Inside a coin bank, a small gear motor stands upright against a side wall. This part closes the motor's inner side, between it and the falling coins. The datum is the motor shaft's axis.
- Gearbox: 22.3 wide, from 11.3 above the axis to 25.5 below. Its 5.4 shaft sticks out 9 on this side and turns.
- Front wall and rear keeper: faces 11.25 ahead and 11.25 behind, each 2.5 thick, with an upright slot 10.5 × 2.7 centred 8 below the axis.
- A strap round the motor, 2.5 wide and 41.2 below the axis, reaches 0.35 into this part's space.
- Coins of 20 to 26 mm drop in over the gearbox and must not lodge on a ledge.
- The motor stalls at 40 N mm.
- The kit has 2.3 × 7 tapping screws with 5 heads.
- 50,000 a year.

It has to hold a light gearbox in place and stay out of the way above and below. A 2.5 mm plywood panel does this, laser-cut, 22.5 mm wide to fill the space between wall and keeper.

The top ends 5.8 mm above the axis, which is 5.5 mm under the gearbox's top, so a coin meets the gearbox first and not a raised edge. The bottom ends 27.2 mm below the axis. That covers the gearbox's full depth and leaves the strap clear.

A 5.7 mm hole passes the shaft. A tab on each side, 10.3 mm long and 2.3 mm out, enters the neighbour's slot. Each has a 1.8 mm slit that runs 5 mm past the shoulder, since a 7 mm screw through a 2.5 mm panel reaches 4.5 mm. At stall, the gearbox twists against the upright faces of wall and keeper. It bears on them some 26 mm apart in height, from its lower end to the keeper's top 0.8 mm above the axis. 40 N mm over 26 mm is about 1.5 N, mostly taken by wall and keeper.

CAD program (CadQuery, mm):

```python
"""Inner motor plate.

x runs to the rear from the motor shaft's axis, y up from the foot of the walls; the axis lies at y = MOTOR_H."""

import cadquery as cq

T = 2.5  # basswood plywood, as sold for model kits
PLAY = 0.2
TAB_OUT = T - PLAY  # short of flush, so that the screw bears on the slotted panel
TAB_R = 0.5
MID_SLOT = 10.5
SLIT_IN = 5  # past the tab's shoulder
CORNER_R = 1
PILOT = 1.8  # slits and holes that a screw cuts into
AXLE_HOLE = 5.7  # places the motor until its tie is drawn tight
POCKET = 22.5
MOTOR_H = 51.2
INNER_TAB_H = 43.2
INNER_FOOT_H = 24
INNER_TOP_H = 57  # well under the gearbox's top, so that no coin lodges on this edge

shoulders = [(-POCKET / 2, INNER_TAB_H), (POCKET / 2, INNER_TAB_H)]

tabs = (
    cq.Workplane("XY")
    .pushPoints(shoulders)
    .rect(2 * TAB_OUT, MID_SLOT - PLAY)
    .extrude(T)
    .edges("|Z")
    .fillet(TAB_R)
)

plate = (
    cq.Workplane("XY")
    .moveTo(0, (INNER_FOOT_H + INNER_TOP_H) / 2)
    .rect(POCKET, INNER_TOP_H - INNER_FOOT_H)
    .extrude(T)
    .edges("|Z")
    .fillet(CORNER_R)
    .union(tabs)
)

# Slits run from inside the panel out through the tabs' ends
slits = cq.Workplane("XY").pushPoints(shoulders).rect(2 * SLIT_IN, PILOT).extrude(T)
axle_hole = cq.Workplane("XY").moveTo(0, MOTOR_H).circle(AXLE_HOLE / 2).extrude(T)

result = plate.cut(slits).cut(axle_hole)
```
